- Purpose: lines up the front and back shells of a robot's head along their seam, and lets the front come off for service.
- Datum: the head's vertical axis at its widest level, z = 0; the seam lies in the plane y = 0, with y to the rear.
- Shells: ABS, 3 mm thick. Outer half width at the seam: 102 at z = −124, 123 at −85, 135 at −46, 140 at 0, then an elliptical crown up to +140. Level sections are ovals; at the same four heights they reach 114, 129, 136 and 138 to the front, and 100, 121, 133 and 138 to the rear, where a flat cuts them off at 130. Lower edge at −164.
- Screws: four M3 × 8 countersunk, through the back shell at y = +8, z = −100 and +40, on both sides.
- Load: the front half with its face, about 0.5 kg, plus handling. It is removed now and then.
- Room: free inwards for 20 mm.
- Quantity: 300 a year.

One strip that follows the seam up one side, over the crown and down the other keeps both shells flush along nearly the whole seam. Moulding this curve would need a tool of its own, so at 300 a year it is printed in PETG. It lies on its edge, only 30 mm high on the printer, and needs no supports.

It sits 3.1 mm inside the outer skin: the 3 mm wall and 0.1 mm for glue. Half of its 30 mm width is bonded under the front shell. The back shell lies on the other half.

The strip is 4 mm thick, as long as the M3 threaded inserts pressed into its four 4 mm holes. The screws can then be undone again and again without wearing the plastic. The holes lie 7 mm from the rear edge. The ends stop 24 mm above the shells' lower edge and have 8 mm corners.

The part in build123d (millimetres):

```python
"""Head strip. Heights count from the floor: the datum's z = 0, the head's widest level, is z = 1460 here."""

import math
from functools import cache
from build123d import *

WALL = 3
BOND = 0.2  # seam: formed shells come in halves
GLUE = 0.1
FAR = 2000
SIDES = (1, -1)  # left, right
BASE_ROWS = [(5, 305, 292, 268, 4.2), (80, 302, 281, 260, 3.6), (140, 295, 264, 249, 3.1), (200, 283, 242, 235, 2.7), (258, 268, 220, 220, 2.4), (285, 261, 213, 213, 2.4)]
SKIRT_ROWS = [(235, 277, 229, 229, 2.4), (258, 272, 224, 224, 2.4), (400, 239, 195, 198, 2.3), (555, 204, 165, 171, 2.3), (690, 168, 135, 142, 2.3),
              (830, 129, 104, 110, 2.3), (890, 111, 91, 95, 2.3), (915, 108, 88, 92, 2.3), (950, 106, 86, 90, 2.3)]
TORSO_ROWS = [(915, 103, 83, 87, 2.4), (955, 106, 86, 92, 2.4), (1010, 120, 101, 97, 2.6), (1062, 139, 123, 100, 2.9), (1114, 153, 147, 101, 3.1),
              (1134, 157, 147, 101, 3.2), (1180, 160, 117, 97, 3.4), (1243, 160, 74, 70, 4), (1260, 160, 62, 60, 4)]
YOKE_ROWS = [(1132, 190, 152, 96, 3.1), (1155, 187, 137, 92, 3.1), (1180, 184, 117, 88, 3.1), (1210, 179, 97, 82, 3.1), (1243, 172, 74.5, 70, 3),
             (1254, 168, 67, 64, 2.8), (1262, 158, 61, 59, 2.5), (1268, 128, 57, 56, 2.2),
             (1273, 88, 54, 54, 2), (1278, 61, 52, 52, 2), (1288, 50, 49, 49, 2), (1318, 46, 46, 46, 2)]
HEAD_ROWS = [(1284, 44, 60, 43, 2), (1296, 64, 82, 63, 2), (1310, 81, 97, 78, 2), (1336, 102, 114, 100, 2), (1375, 123, 129, 121, 2), (1414, 135, 136, 133, 2), (1460, 140, 138, 138, 2)]
HEIGHT = 1600
BASE_TOP = 272
BASE_EDGE = 8
BASE_SEAM_Y = 60
EDGE = 6
TORSO_DRAFT = 4
BACK_Y = 84.6
DART_Z, DART_BEARING, DART_SPREAD, DART_RISE = (940, 1120, 1165), 35, 18, 6  # two ridges from the waist to the bust: foot, peak and end; degrees from ahead
NECK_TOP = 1306
HEAD_BACK_Y = 130
NAPE_SCREW = (45, 1250)
BIB_SCREW_Z = 1170
BASE_SEAM_Z, SKIRT_SEAM_Z, TORSO_SEAM_Z, HEAD_SEAM_Z = (50, 200), (360, 558, 812), (960, 1040), (1360, 1500)
STRIP_W = 30
STRIP_T = 4
STRIP_CORNER = 8
HEAD_STRIP_Z = (1320, FAR)
SEAM_HOLE = 8
INSERT = (4, 4)
RIB_T = 3
RIB_LINE = [(262.8, 273.5), (196.5, 565), (126.6, 820)]
CLEAR = {3: 3.4, 4: 4.5, 5: 5.5, 6: 6.6, 8: 9}
SUNK_RATIO = 2.24  # head to thread, ISO 10642
SUNK_HEAD = 3 * SUNK_RATIO
UP = (0, 0, 1)
AHEAD = (0, -1, 0)
BEHIND = (0, 1, 0)


def sin(degrees):
    return math.sin(math.radians(degrees))


def cos(degrees):
    return math.cos(math.radians(degrees))


def circle(diameter, count, start=0):
    return [(diameter / 2 * cos(start + 360 * k / count), diameter / 2 * sin(start + 360 * k / count)) for k in range(count)]


def room(x=(-FAR, FAR), y=(-FAR, FAR), z=(-FAR, FAR)):
    return Solid.make_box(x[1] - x[0], y[1] - y[0], z[1] - z[0], Plane(origin=(x[0], y[0], z[0])))


def eased(rows, step):
    """Rows at even steps, on curves that pass through the given ones and never overshoot them."""
    gaps = [max(abs(v - u) for u, v in zip(a, b)) for a, b in zip(rows, rows[1:])]
    rates = [[(v - u) / h for u, v in zip(a, b)] for a, b, h in zip(rows, rows[1:], gaps)]
    slopes = [rates[0], *([2 * p * q / (p + q) if p * q > 0 else 0 for p, q in zip(a, b)] for a, b in zip(rates, rates[1:])), rates[-1]]
    out, count = [], round(sum(gaps) / step)
    for i in range(count + 1):
        s, k = i * sum(gaps) / count, 0
        while k < len(gaps) - 1 and s > gaps[k]:
            s, k = s - gaps[k], k + 1
        t, h = s / gaps[k], gaps[k]
        out.append([(1 + 2 * t) * (1 - t) ** 2 * a + t * (1 - t) ** 2 * h * p + t * t * (3 - 2 * t) * b + t * t * (t - 1) * h * q
                    for a, b, p, q in zip(rows[k], rows[k + 1], slopes[k], slopes[k + 1])])
    return out


def section(x, y, z, tilt, left, right, ahead, behind, fullness, count=32, draft=(0, 0)):
    """Points round one rounded section, which is widest on its own axes. draft: of the sides, and of front and back."""
    points = []
    for k in range(count):
        angle = 45 + 360 * k / count
        r = (abs(cos(angle)) ** fullness + abs(sin(angle)) ** fullness) ** (-1 / fullness)
        u, v = r * cos(angle), r * sin(angle)
        across = u * (left + right) / 2 + u * u * (left - right) / 2
        deep = v * (behind + ahead) / 2 + v * v * (behind - ahead) / 2
        across, deep = across - u * abs(deep) * sin(draft[0]), deep - v * abs(across) * sin(draft[1])
        points.append(Vector(x + across, y + deep * cos(tilt), z - deep * sin(tilt)))
    return points


def skin(sections, inset=0):
    """A smooth solid through rising sections, its surface moved inward by inset."""
    last, wires = len(sections) - 1, []
    for i, ring in enumerate(sections):
        below, above, n = sections[max(i - 1, 0)], sections[min(i + 1, last)], len(ring)
        points = [p - (ring[(k + 1) % n] - ring[k - 1]).cross(above[k] - below[k]).normalized() * inset for k, p in enumerate(ring)]
        if i in (0, last):
            axis, middle = (ring[n // 4] - ring[0]).cross(ring[n // 2] - ring[0]).normalized(), sum(points, Vector()) / n
            points = [p - axis * (p - middle).dot(axis) for p in points]
        wires.append(Wire(Edge.make_spline(points, periodic=True, parameters=list(range(n + 1)))))
    return Solid.make_loft(wires)


def upright(rows, step, inset, draft=0):
    return skin([section(0, 0, z, 0, half, half, ahead, behind, n, draft=(draft, 0)) for z, half, ahead, behind, n in eased(rows, step)], inset)


def topped(body, z, radius):
    """The body closed by a flat top with a round edge."""
    lower = (body & room(z=(0, z))).solid()
    return lower.fillet(radius, lower.faces().sort_by(Axis.Z)[-1].edges())


def on_skin(body, start, way):
    """Where a line from inside leaves the body: z points outward, x lies level."""
    point, normal = max(body.find_intersection_points(Axis(start, way)), key=lambda hit: hit[0].dot(Vector(way)))
    return Location(Plane(point, x_dir=Vector(UP).cross(normal), z_dir=normal))


def seated(body, place, points, touch=max):
    """The place, moved along its z until a face with these points touches the body: max from outside, min from inside."""
    plane, points = Plane(place), [Vector(p) for p in points]
    hits = [on_skin(body, plane.from_local_coords((p.X, p.Y, -20)), plane.z_dir).position for p in points]
    return place * Pos(0, 0, touch(plane.to_local_coords(hit).Z - p.Z for hit, p in zip(hits, points)))


@cache
def base_body(inset):
    return topped(upright(BASE_ROWS, 28, inset), BASE_TOP - inset, BASE_EDGE - inset)


@cache
def skirt_body(inset):
    return upright(SKIRT_ROWS, 24, inset)


def darted(point):
    """A point of the bodice, raised where it lies on one of the two ridges under the bust."""
    foot, peak, end = DART_Z
    along = min((point.Z - foot) / (peak - foot), (end - point.Z) / (end - peak))
    across = 1 - abs(math.degrees(math.atan2(abs(point.X), -point.Y)) - DART_BEARING) / DART_SPREAD
    return point + Vector(point.X, point.Y).normalized() * DART_RISE * max(along, 0) * max(across, 0)


@cache
def torso_body(inset):
    sections = [section(0, 0, z, 0, half, half, ahead, behind, n, draft=(TORSO_DRAFT, 0)) for z, half, ahead, behind, n in eased(TORSO_ROWS, 13)]
    return (skin([[darted(point) for point in ring] for ring in sections], inset) & room(y=(-FAR, BACK_Y - inset))).solid()


@cache
def yoke_body(inset):
    return topped(upright(YOKE_ROWS, 7, inset), NECK_TOP - inset, EDGE - inset)


@cache
def head_body(inset):
    z, half, ahead, behind, n = HEAD_ROWS[-1]
    crown = [(z + (HEIGHT - z) * sin(a), half * cos(a), ahead * cos(a), behind * cos(a), n) for a in (15, 30, 45, 60, 75, 88)]
    return (upright(HEAD_ROWS + crown, 14, inset) & room(y=(-FAR, HEAD_BACK_Y - inset))).solid()


def along_seam(body, heights, y=0):
    """Countersunk heads just behind both side seams, nowhere proud of the skin; left first."""
    return [seated(body(0), on_skin(body(0), (0, y + SEAM_HOLE, z), (s, 0, 0)), circle(SUNK_HEAD, 4), min) for s in SIDES for z in heights]


def on_rib(s, y, z):
    """A place on the outer face of the left (1) or right (-1) skirt rib."""
    low, high = next((Vector(a), Vector(b)) for a, b in zip(RIB_LINE, RIB_LINE[1:]) if z < b[1])
    point, out = low + (high - low) * ((z - low.Y) / (high.Y - low.Y)), Vector(s * (high.Y - low.Y), 0, low.X - high.X)
    return Location(Plane((s * point.X, y, z), x_dir=(0, s, 0), z_dir=out)) * Pos(0, 0, RIB_T / 2)


RIB_NUTS = [on_rib(s, SEAM_HOLE, z) for s in SIDES for z in SKIRT_SEAM_Z]
SUNK_HOLES = {"base back": along_seam(base_body, BASE_SEAM_Z, BASE_SEAM_Y), "skirt back": [seated(skirt_body(0), place, circle(SUNK_HEAD, 4), min) for place in RIB_NUTS],
              "torso back": along_seam(torso_body, TORSO_SEAM_Z), "head back": along_seam(head_body, HEAD_SEAM_Z),
              "neck": [seated(yoke_body(0), on_skin(yoke_body(0), start, way), circle(SUNK_HEAD, 4), min)
                       for start, way in [((s * NAPE_SCREW[0], 0, NAPE_SCREW[1]), BEHIND) for s in SIDES] + [((0, 0, BIB_SCREW_Z), AHEAD)]]}
INSERTS = {shell.split()[0]: [place * Pos(0, 0, -WALL - BOND) for place in SUNK_HOLES[shell]] for shell in ("base back", "torso back", "head back", "neck")}
HOLE_REACH = 11  # each way from the hole's given place


def drill_shell(holes, countersunk=()):
    for place, diameter in holes:
        add(place * Solid.make_cylinder(diameter / 2, 2 * HOLE_REACH, Plane.XY.offset(-HOLE_REACH)), mode=Mode.SUBTRACT)
    for place in countersunk:
        add(place * Rot(0, 0, 20) * turned([(0, -2 * WALL), (CLEAR[3], -2 * WALL), (CLEAR[3], (CLEAR[3] - SUNK_HEAD) / 2), (SUNK_HEAD + 2, 1), (0, 1)]), mode=Mode.SUBTRACT)


def hollow(body, kept, outer=0, wall=WALL):
    """What lies in the kept room of a body's wall."""
    return (body(outer) & kept) - body(outer + wall)


def turned(profile):
    """A solid of revolution about z, from (diameter, z) corners."""
    return Solid.revolve(Face(Wire.make_polygon([(d / 2, 0, z) for d, z in profile])), 360, Axis.Z)


body = head_body
shell = "head"
xs = (-FAR, FAR)
y = 0
zs = HEAD_STRIP_Z

with BuildPart() as part:
    band = room(xs, (y - STRIP_W / 2, y + STRIP_W / 2), zs)
    add(hollow(body, band.fillet(STRIP_CORNER, band.edges().filter_by(Axis.X)), WALL + GLUE, STRIP_T))
    drill_shell([(place, INSERT[0]) for place in INSERTS[shell]])

result = part.part
```
